Right-hand side frame between base plate and deck, indoors, carrying 225 N. Datum: machine's middle plane (x), front cover's screw face (y, rearward), base plate's top (z).

- Base plate, M4 from below: x 126; y 25, 105, 185
- Base cover, already fitted: the frame is lowered through its opening, x to 156, y −6 to 214, top at z 30.5
- Deck underside z 293, M4 from above: x 126; y 128, 202
- Drive plate against the outside at x 138, M4 from outside, y/z: 25/184, 125/184, 125/230, 125/275
- Shelf inside, M4 from outside, y/z: 25/144, 115/144
- Front cover, screwed from behind: x 148; z 55, 120
- Rear panel at y 223, M4 from behind into nuts beyond: x 146.5; z 51, 186
- Grommet holes, y/z: 12 mm at 40/80, 22 mm at 185/163

Two 60 mm square motors reach inward from the drive plate: y −37 to 23, z 204 to 264; and y 39 to 99, z 239 to 299. We build 2,000 a year.

Six neighbours meet this part in five planes, which a bent sheet does in one piece. It is 2 mm galvanised steel, laser cut with four bends; indoors it needs no paint.

The web lies at x 136 to 138. Flanges turn inward 20 mm at the foot and the top, to meet base plate and deck. Others turn outward 18.5 mm at the front and rear, for cover and panel. They also stiffen the web's edges.

The motors decide the outline. Ahead of y 108 the web stops at z 196, about 8 mm below the lower motor; behind that it rises to the deck, 9 mm clear of the other. The neck left is 111 mm long: 225 N over 222 mm² is only 1 MPa. Bending counts for more: the deck's screws sit 11 mm inside the web's middle, and if the whole load came there, 225 × 11 N mm over 74 mm³ would add 33 MPa. Such soft sheet yields at about 140 or more, so it holds. Below z 35 the web ends at y 206, 8 mm inside the base cover's opening.

The sheet is too thin to tap. Where screws end in it, nine 5.4 mm holes take pressed-in nuts; where they pass through, holes are 4.5 mm.

The model, in build123d:

```python
"""Right frame. Here y is 20 more and z 15 more than in the brief: z = 0 is the worktop under the machine's feet."""

from math import acos, cos, degrees, radians, sin, tan
from build123d import *

X, Y, Z = Vector(1, 0, 0), Vector(0, 1, 0), Vector(0, 0, 1)
SIDES = (1, -1)


def polar(centre, radius, angle):
    return centre[0] + radius * cos(radians(angle)), centre[1] + radius * sin(radians(angle))


def both(*points):
    """Each point, and its twin across the middle plane."""
    return [(side * p[0], *p[1:]) for p in points for side in SIDES]


def grid(across, along, centre=(0, 0)):
    return [(centre[0] + u * across / 2, centre[1] + v * along / 2) for u in SIDES for v in SIDES]


THIN_WALL = 2.5
SHEET = 2
DRAFT = 2
FOOT_H = 12
PLATE_T = 3
PLATE_TOP = FOOT_H + PLATE_T
RAIL_X = 145
DECK_Z = 308
DECK_TOP = DECK_Z + SHEET
PANEL_Y, PANEL_T = 243, 1.2
CHEEK_PEGS = ((60, 95), (-72, 268))
CHUTE_LUGS = both((130, -169))
RIM_TOP = 553
POSTS = both((166, -190), (166, 212))
SCREEN_Y = -224
SCREEN_Z = 484
BEZEL_GRID = (88, 54)
LEDGE_Y = -246
LEDGE_Z = 411
KEY_BOARD_Z = -8
BOARD_T = 1.6
KEY_BOSSES = both((105, 9), (75, -9), (45, 9), (15, -9))
FRAME_X, FRAME_FRONT, FRAME_FOOT, FRAME_STEP, FLANGE = 138, 20, 226, 50, 20
SHELF_TOP = 175
BOARD_PLATE_Y, BRACKET_Y = 158, -196
TROUGH_SHIFT = 8
CRADLE_T = 1.5
CRADLE_SPACERS = [(x, y) for y in (-24, 165) for x in (112, -112 - TROUGH_SHIFT)]
SPACER_H = 30
CRADLE_Z = DECK_TOP + SPACER_H
TRAY = (88, -176, -54)
RUNNER_X = TRAY[0] + SHEET
RUNNER_Y = -98
RUNNER_PITCH = 60
RUNNER_HOLE = 12
MODULE = 1.5
GEAR_W = 14
GEAR_X = 152
PINION, WHEEL, BIG_WHEEL = 40, 48, 60
FEED_Z, FEED_SPACING = 398, 105
FEED_1 = (25, FEED_Z)
FEED_2 = (FEED_1[0] + FEED_SPACING, FEED_Z)
FEED_IDLER = polar(FEED_1, MODULE * WHEEL, -degrees(acos(FEED_SPACING / 2 / (MODULE * WHEEL))))
FEED_MOTOR = polar(FEED_IDLER, MODULE * (WHEEL + PINION) / 2, -80)
BEATER_1 = (-70, 370)
BEATER_2 = polar(BEATER_1, MODULE * (BIG_WHEEL + PINION) / 2, 131.4)
BEATER_IDLER = polar(BEATER_1, MODULE * (BIG_WHEEL + WHEEL) / 2, -60)
BEATER_MOTOR = polar(BEATER_IDLER, MODULE * (WHEEL + PINION) / 2, -50)
ROTORS, IDLERS, MOTORS = (FEED_1, FEED_2, BEATER_1, BEATER_2), (FEED_IDLER, BEATER_IDLER), (FEED_MOTOR, BEATER_MOTOR)
DRIVE_T = 4
DRIVE_FACE = FRAME_X + DRIVE_T
HOUSING_X = 123
HOUSING_L = 24
HOUSING_PCD = 42
RETAINER_T = 1
HOUSING_END = HOUSING_X + HOUSING_L
MOTOR_PCD = 70
SECTOR_TEETH = 56
PIVOT_X = MODULE * SECTOR_TEETH / 2
PIVOT_Z = 268
CARRIER_Z = 201
CELL_HOLES = (12, 118)
CELL_PITCH = 15
CAM_AT = polar((-PIVOT_X, PIVOT_Z), 48, 210)
SENSOR_ANGLES = (100, 232)
OVERLOAD_DOWN, OVERLOAD_UP, OVERLOAD_GAP = (0, 26), (28, 26), 0.5
BOARD_FACE = BOARD_PLATE_Y + SHEET
CONTROLLER_AT = (-55, 232)
CONTROLLER_HOLES = (120, 94)
STANDOFF_H = 10
DRIVERS_AT = [(-88, 112), (-22, 112)]
DRIVER_HOLES = (47, 64)
SUPPLY_AT = (68, 124)
FILTER_AT = (104, 258)
BLOCK_AT = (68, 258)
RELAY_AT = (36, 262)
FRAME_WAY = (205, 178)
WAY_D = 22
GUARD_WAY_D = 12
SCREEN = Plane((0, SCREEN_Y, SCREEN_Z), X, -Y).rotated((-DRAFT, 0, 0))
LEDGE = Plane((0, LEDGE_Y, LEDGE_Z), X, (0, -1, 1))
HOUSING_HOLES = [polar((0, 0), HOUSING_PCD / 2, a) for a in (90, 210, 330)]
BEZEL_BOSSES = grid(*BEZEL_GRID)
SCREWS = {
    "Rail screw": ("ISO7045 M4x8", Z, [(x, y, PLATE_TOP) for x, y in both((RAIL_X, -110), (RAIL_X, 175))]),
    "Base screw": ("TAPPING 4.2x16", -Z, [(x, y, FOOT_H) for x, y in both((125, -170), (170, -50), (182, 190))]),
    "Frame screw": ("ISO7045 M4x8", -Z, [(x, y, FOOT_H) for x, y in both((126, 45), (126, 125), (126, 205))]),
    "Right shelf screw": ("ISO7045 M4x8", X, [(FRAME_X, y, 159) for y in (45, 135)]),
    "Left shelf screw": ("ISO7045 M4x8", -X, [(-FRAME_X, y, 159) for y in (45, 135)]),
    "Plate screw": ("ISO7045 M4x8", Y, [(x, BOARD_FACE, 160) for x in (-100, -45, 8)]),
    "Hanger screw": ("ISO7045 M4x8", Z, [(x, 171, DECK_TOP) for x in (-80, 80)]),
    "Drive plate screw": ("ISO7045 M4x10", X, [(DRIVE_FACE, y, z) for y, z in ((45, 199), (145, 199), (145, 245), (145, 290))]),
    "Angle screw": ("ISO7045 M4x10", X, [(DRIVE_FACE, y, 293) for y in (-106, -80)]),
    "Motor screw": ("ISO7045 M4x12 with locking patch", X, [(DRIVE_FACE, *polar(m, MOTOR_PCD / 2, a)) for m in MOTORS for a in (45, 135, 225, 315)]),
    "Idler screw": ("ISO7045 M4x12 with locking patch", -X, [(FRAME_X - 1, *at) for at in IDLERS]),
    "Housing screw": ("ISO7380 M4x10 with locking patch", X, [(HOUSING_END + RETAINER_T, y + u, z + v) for y, z in ROTORS for u, v in HOUSING_HOLES]),
    "Gear screw": ("ISO7045 M4x8 with locking patch", X, [(GEAR_X + GEAR_W + 1, *at) for at in ROTORS + MOTORS]),
    "Front screw": ("TAPPING 4.2x13", Y, [(x, FRAME_FRONT + SHEET, z) for x, z in both((148, 70), (148, 135))]),
    "Deck screw": ("ISO7045 M4x8", Z, [(x, y, DECK_TOP) for x, y in both((126, -93), (126, 148), (126, 222))]),
    "Chute screw": ("ISO7045 M4x12", Z, [(x, y, DECK_TOP) for x, y in CHUTE_LUGS]),
    "Runner screw": ("ISO7045 M4x8", Z, [(x, y, DECK_TOP) for x, y in grid(2 * (RUNNER_X + RUNNER_HOLE), RUNNER_PITCH, (0, RUNNER_Y))]),
    "Post screw": ("ISO7045 M4x12", -Z, [(x, y, DECK_Z) for x, y in POSTS]),
    "Spacer screw": ("ISO7045 M4x8", -Z, [(x, y, DECK_Z) for x, y in CRADLE_SPACERS]),
    "Cradle screw": ("ISO7045 M4x8 with sealing ring", Z, [(x, y, CRADLE_Z + CRADLE_T) for x, y in CRADLE_SPACERS]),
    "Bracket screw": ("ISO7045 M4x8", Z, [(x, -183, DECK_TOP + SHEET) for x in (-105, -40, 40, 105)]),
    "Spot screw": ("ISO7045 M3x6", -Z, [(x, 5, SHELF_TOP - 2 * SHEET) for x in (-22, 22)]),
    "Fascia screw": ("TAPPING 4.2x13", Y, [(x, BRACKET_Y + SHEET, z) for x, z in both((70, 472), (134, 511))]),
    "Display screw": ("TAPPING 2.2x6.5", -SCREEN.z_dir, [SCREEN.from_local_coords((u, v, -THIN_WALL - BOARD_T)) for u, v in BEZEL_BOSSES]),
    "Key board screw": ("TAPPING 2.9x9.5", -LEDGE.z_dir, [LEDGE.from_local_coords((u, v, KEY_BOARD_Z - BOARD_T)) for u, v in KEY_BOSSES]),
    "Rim screw": ("ISO7045 M4x20", Z, [(x, y, RIM_TOP) for x, y in POSTS]),
    "Panel screw": ("ISO7045 M4x12", Y, [(x, PANEL_Y + PANEL_T + 1, z) for x, z in both((146.5, 66), (146.5, 201))]),
    "Cell screw": ("ISO4762 M6x16", -Z, both((CELL_PITCH / 2, CELL_HOLES[1], SHELF_TOP - SHEET))),
    "Carrier screw": ("ISO4762 M6x16", Z, both((CELL_PITCH / 2, CELL_HOLES[0], CARRIER_Z + SHEET))),
    "Up stop screw": ("ISO4762 M4x40", Z, [(*OVERLOAD_UP, CARRIER_Z + SHEET + OVERLOAD_GAP)]),
    "Down stop screw": ("ISO4762 M4x12", -Z, [(*OVERLOAD_DOWN, SHELF_TOP + 2 - OVERLOAD_GAP - 12)]),
    "Motor bracket screw": ("ISO7045 M4x8", -Z, [(x, 14, SHELF_TOP - SHEET) for x in (-103, -70)]),
    "Shutter motor screw": ("ISO7045 M3x6 with locking patch", -Y, [(x, 0, z) for x, z in (polar(CAM_AT, 15.5, a) for a in (45, 135, 225, 315))]),
    "Sensor screw": ("ISO7045 M3x8", -Y, [(x, -3, z) for x, z in (polar(CAM_AT, 47, a) for a in SENSOR_ANGLES)]),
    "Board screw": ("ISO7045 M3x6", Y, [(x, BOARD_PLATE_Y + STANDOFF_H + BOARD_T, z) for x, z in grid(*CONTROLLER_HOLES, CONTROLLER_AT) + [p for at in DRIVERS_AT for p in grid(*DRIVER_HOLES, at)]]),
    "Unit screw": ("ISO7045 M4x8", Y, [(x, BOARD_FACE + 2, z + side * off) for (x, z), off in ((SUPPLY_AT, 70), (FILTER_AT, 30), (BLOCK_AT, 26), (RELAY_AT, 24)) for side in SIDES]),
}


def clinched(host, job, grip, side=0):
    """The self-clinching nuts of these screws, on the host's far face: grip is the way from the heads to it."""
    standard, way, points = SCREWS[job]
    return [(host, standard.split()[1][:2], Vector(at) - way * grip, -way) for at in points if at[0] * side >= 0]


CLINCH_HOLE = {"M3": 4.2, "M4": 5.4}
NUTS = [
    *[nut for host, side in (("Right frame", 1), ("Left frame", -1)) for nut in clinched(host, "Frame screw", PLATE_T + SHEET, side)],
    *clinched("Left frame", "Deck screw", 2 * SHEET, -1), *clinched("Right frame", "Deck screw", 2 * SHEET, 1)[1:], *clinched("Right frame", "Drive plate screw", DRIVE_T + SHEET),
    *clinched("Deck angle", "Deck screw", 2 * SHEET, 1)[:1], *clinched("Deck angle", "Angle screw", DRIVE_T + SHEET),
    *[nut for job in ("Right shelf screw", "Left shelf screw", "Plate screw", "Spot screw") for nut in clinched("Shelf", job, 2 * SHEET)],
    *clinched("Board plate", "Hanger screw", 2 * SHEET), *clinched("Board plate", "Unit screw", 2 + SHEET), *clinched("Deck", "Bracket screw", 2 * SHEET),
    *clinched("Motor bracket", "Motor bracket screw", 2 * SHEET), *clinched("Motor bracket", "Sensor screw", 3 + SHEET),
    *[nut for host, side in (("Right runner", 1), ("Left runner", -1)) for nut in clinched(host, "Runner screw", 2 * SHEET, side)],
]


def slope(angle):
    return tan(radians(angle))


def rod(d, at, way, length, draft=0):
    """A round peg or hole from a point; with draft it narrows along its way."""
    plane = Plane(origin=at, z_dir=way)
    return Solid.make_cone(d / 2, d / 2 - length * slope(draft), length, plane) if draft else Solid.make_cylinder(d / 2, length, plane)


def profile(points, plane=Plane.XY):
    """A face through points (u, v); a third number rounds that corner."""
    face = Face(Wire.make_polygon([p[:2] for p in points]))
    for u, v, r in (p for p in points if len(p) > 2 and p[2]):
        face = face.fillet_2d(r, [face.vertices().sort_by_distance((u, v, 0))[0]])
    return plane * face


class Outline(BaseSketchObject):
    """The same as an object of a sketch; mirrored adds the other half across the v axis."""

    def __init__(self, *points, mirrored=False, mode=Mode.ADD):
        super().__init__(profile([*points, *[(-p[0], *p[1:]) for p in points[::-1] if mirrored]]), mode=mode)


def flange(start, end, out, up, leg, t=SHEET, angle=90):
    """A bend of one thickness' radius and its leg, on the edge start-end of a sheet's face; leg counts from the far face."""
    plane = Plane(origin=start, x_dir=out, z_dir=Vector(out).cross(up))
    inner, outer = ([polar((0, t), r, a - 90) for a in (0, angle / 2, angle)] for r in (t, 2 * t))
    tips = [polar(p[2], leg - 2 * t, angle) for p in (inner, outer)]
    edges = [Edge.make_three_point_arc(*inner), Edge.make_three_point_arc(*outer), Edge.make_line(inner[0], outer[0])]
    edges += [Edge.make_line(*ends) for ends in ((inner[2], tips[0]), tips, (tips[1], outer[2]))]
    return Solid.extrude(plane * Face(Wire(edges)), Vector(end) - Vector(start))


def cut(*shapes):
    add(list(shapes), mode=Mode.SUBTRACT)


def screw_holes(d, *jobs, depth=14):
    """Holes on the axes of these screws: a tapped hole has the thread's diameter."""
    return [rod(d, Vector(at) + SCREWS[job][1], -SCREWS[job][1], depth) for job in jobs for at in SCREWS[job][2]]


def nut_holes(host):
    return [rod(CLINCH_HOLE[size], at + way, -way, SHEET + 2) for name, size, at, way in NUTS if name == host]


side = 1

outer, inner = side * FRAME_X, side * (FRAME_X - SHEET)
front, rear, low, high = FRAME_FRONT + 2 * SHEET, PANEL_Y - 2 * SHEET, PLATE_TOP + 2 * SHEET, DECK_Z - 2 * SHEET
start = 130 if side > 0 else -125
upper = [(start - 2, high), (start - 2, 211, 6), (front, 211)] if side > 0 else [(start - 12, high), (start - 12, 302), (6, 160), (front, 160, 3)]
hand = "Right" if side > 0 else "Left"
with BuildPart() as frame:
    with BuildSketch(Plane.YZ.offset(inner)):
        Outline((front, low), (FRAME_FOOT, low), (FRAME_FOOT, FRAME_STEP, 3), (rear, FRAME_STEP), (rear, high), *upper)
    extrude(amount=side * SHEET)
    add(flange((inner, 30, low), (inner, 220, low), -Z, -X * side, FLANGE))
    add(flange((inner, start + 2, high), (inner, 233, high), Z, -X * side, FLANGE))
    add(flange((outer, front, 55), (outer, front, 150), -Y, X * side, 18.5))
    add(flange((outer, rear, 54), (outer, rear, 298), Y, X * side, 18.5))
    cut(*nut_holes(f"{hand} frame"), *screw_holes(4.5, "Front screw", f"{hand} shelf screw", "Panel screw"))
    cut(*(rod(GUARD_WAY_D, (inner, *at), X * side, SHEET) for at in CHEEK_PEGS))
    if side > 0:
        cut(rod(WAY_D, (inner, *FRAME_WAY), X, SHEET))
    else:
        cut(*(rod(10, (x, y, DECK_Z), -Z, SHEET) for x, y in CRADLE_SPACERS))  # notches for the heads of the spacers' screws

result = frame.part
```
